A small air cylinder moves a strip carriage to and fro just above the machine's deck. Design the part that holds the cylinder by its nose. The nose is threaded M16 x 1.5 and stands 17 mm out from a shoulder; its axis is level, 14 mm above the deck. A lock nut 5 mm high and 22 mm across flats belongs on it. The deck is 20 mm aluminium plate and can be drilled and tapped to suit. The carriage passes overhead with its underside 30 mm above the deck, and a nut on the piston rod comes back to 23 mm from the shoulder. With a 16 mm bore at 5 bar the cylinder pushes with 0.5 x 201 = 100 N. The air is dry and at room temperature. Each machine has two of these cylinders, so 80 pieces a year.

With only 30 mm under the carriage, the bracket is a low upright with a foot on either side. I mill it from 6061 bar and anodise it; the load is small, so steel would gain nothing.

It is 12 mm thick, because the 17 mm nose must also hold the 5 mm lock nut. The cylinder screws into an M16 x 1.5 thread right through the upright, and the nut locks it. The upright is 24 mm wide and 26 mm high. That leaves 4 mm of metal beside and above the thread, and 4 mm of air under the carriage.

The feet make it 50 mm wide and are 10 mm high. One M5 screw goes down through each, 18 mm from the axis, where its head clears the upright. The cylinder's push tries to tip the bracket over its edge, 6 mm from the screws. They feel 100 x 14 / 6 = 233 N between them, which is little for two M5 screws.

The model, in CadQuery:

```python
"""Nose bracket."""

import cadquery as cq

CLEARANCE = {3: 3.4, 4: 4.5, 5: 5.5, 6: 6.6, 8: 9, 10: 11}
NOSE_T = 12
NOSE_EAR = 10
NOSE_SCREW_Y = 18
ADVANCE_AXIS = 14

m = 16
axis = ADVANCE_AXIS
height = ADVANCE_AXIS + 12

half = [(25, 0), (25, NOSE_EAR), (12, NOSE_EAR), (12, height)]
outline = half + [(-u, v) for u, v in reversed(half)]

bracket = (
    cq.Workplane("YZ")
    .polyline(outline)
    .close()
    .extrude(NOSE_T)
    .moveTo(0, axis)
    .circle(m / 2)
    .cutBlind(NOSE_T)
)

# Clearance holes for screws
screws = (
    cq.Workplane("XY")
    .pushPoints([(NOSE_T / 2, -NOSE_SCREW_Y), (NOSE_T / 2, NOSE_SCREW_Y)])
    .circle(CLEARANCE[5] / 2)
    .extrude(NOSE_EAR)
)

result = bracket.cut(screws)
```
